We need the large gear that turns a drone's rotor: four per craft, 1.2 million a year. Take the lower end of the rotor shaft as z 0, with z up.

The driving pinion is nylon, with 10 teeth, module 0.35, 20 degrees and a profile shift of +0.4. It stands 12.25 mm from the shaft and spans z -0.6 to 2.1. It delivers up to 1.1 mN m at 41,400 rpm. The shaft's knurled end is 1.8 mm in diameter up to z 4.85. A fixed bronze bush, 4 mm across, has its lower face at z 5.2. The gear must take the rotor's 0.5 N of lift against that face, with 0.15 mm of play when the shaft is midway in its end float. The housing is 23 mm in bore, and its floor parts reach z -0.5. There is no lubricant, and some dust gets in.

The spacing fixes the tooth count: 2 x 12.25 / 0.35 - 10 = 60, a ratio of 6 to 1. A shift of -0.4 balances the pinion's and keeps the standard centre distance. The tips are 21.4 mm across, inside the 23 mm housing.

Acetal runs dry against nylon, and at this volume the teeth are moulded. The tooth force is 1.1 / 1.75 = 0.63 N. On a 1.6 mm face that gives about 0.63 / (1.6 x 0.35 x 0.4) = 3 MPa, so the gear can be narrower than the pinion and stay in mesh through its end play.

A 4 mm hub rises to z 5.05. It gives the 1.78 mm bore a long grip on the knurl, and its end face takes the lift on the bush. Both faces are recessed by 0.35 mm, leaving a 0.9 mm web with six holes. The gates sit in the lower recess, three of them, so that the gear fills evenly and runs true.

CAD program (CadQuery, mm):

```python
"""Spur gear. Pressed on flush with the shaft's end; its hub takes the lift against the lower bush."""

import math
import cadquery as cq

LEAD_IN = 0.3
PAD_TOP = 23.4
TOWER_FOOT = 10.5
MODULE = 0.35
GEAR_TEETH = 60
SHIFT = 0.4
BACKLASH = 0.08
GRIP = 0.02  # interference in plastic, round a bush or under a knurl's raised teeth
GEAR_WIDE = 1.6
GEAR_Z = 5.2
GEAR_HUB_D = 4
GEAR_HOLES, GEAR_HOLE_D, GEAR_HOLE_R, GEAR_RIM_R, GEAR_RECESS = 6, 3.6, 5.8, 8.8, 0.35
BUSH_LONG = 3
END_FLOAT = 0.15
BUSH_Z = (TOWER_FOOT - 0.1, PAD_TOP - BUSH_LONG)
GEAR_SEAT_D = 1.8


def turned(profile):
    """Revolves (radius, z) points about an upright axis."""
    return cq.Workplane("XZ").polyline(profile).close().revolve(360, (0, 0, 0), (0, 1, 0))


def pilot(mouth, end, d):
    """A cored hole with a lead-in at its mouth."""
    lead = math.copysign(LEAD_IN, end - mouth)
    return turned([(0, mouth), (d / 2 + abs(lead), mouth), (d / 2, mouth + lead), (d / 2, end), (0, end)])


def teeth(count, shift, addendum):
    """Involute teeth of 20 degrees, the first along +x."""
    pressure, pitch_r = math.radians(20), MODULE * count / 2
    base, root, tip = pitch_r * math.cos(pressure), pitch_r + MODULE * (shift - 1.35), pitch_r + MODULE * (shift + addendum)
    thick = MODULE * (math.pi / 2 + 2 * shift * math.tan(pressure)) - BACKLASH / 2

    def involute(angle):
        return math.tan(angle) - angle

    def half(r):
        return thick / (2 * pitch_r) + involute(pressure) - involute(math.acos(base / r))

    def at(r, angle):
        return (r * math.cos(angle), r * math.sin(angle))

    radii = [root + (tip - root) * k / 4 for k in range(5)]
    profile = cq.Workplane("XY").moveTo(*at(root, -half(root)))
    for k in range(count):
        middle = k * math.tau / count
        profile = (
            profile.spline([at(r, middle - half(r)) for r in radii[1:]], includeCurrent=True)
            .lineTo(*at(tip, middle + half(tip)))
            .spline([at(r, middle + half(r)) for r in radii[-2::-1]], includeCurrent=True)
            .threePointArc(
                at(root - 0.03, middle + math.pi / count),
                at(root, middle + math.tau / count - half(root)),
            )
        )
    return profile.close()


hub = BUSH_Z[0] - END_FLOAT - GEAR_Z

gear = teeth(GEAR_TEETH, -SHIFT, 1).extrude(GEAR_WIDE)
for face, floor in ((0, GEAR_RECESS), (GEAR_WIDE, GEAR_WIDE - GEAR_RECESS)):
    gear = gear.cut(
        turned([(GEAR_HUB_D / 2, face), (GEAR_RIM_R, face), (GEAR_RIM_R - 0.2, floor), (GEAR_HUB_D / 2 + 0.2, floor)])
    )
gear = gear.union(
    cq.Workplane("XY").workplane(offset=GEAR_WIDE).circle(GEAR_HUB_D / 2).extrude(hub - GEAR_WIDE, taper=1)
)
gear = gear.cut(
    cq.Workplane("XY").polarArray(GEAR_HOLE_R, 0, 360, GEAR_HOLES).circle(GEAR_HOLE_D / 2).extrude(GEAR_WIDE)
)
gear = gear.cut(pilot(hub, 0, GEAR_SEAT_D - GRIP))

result = gear
```
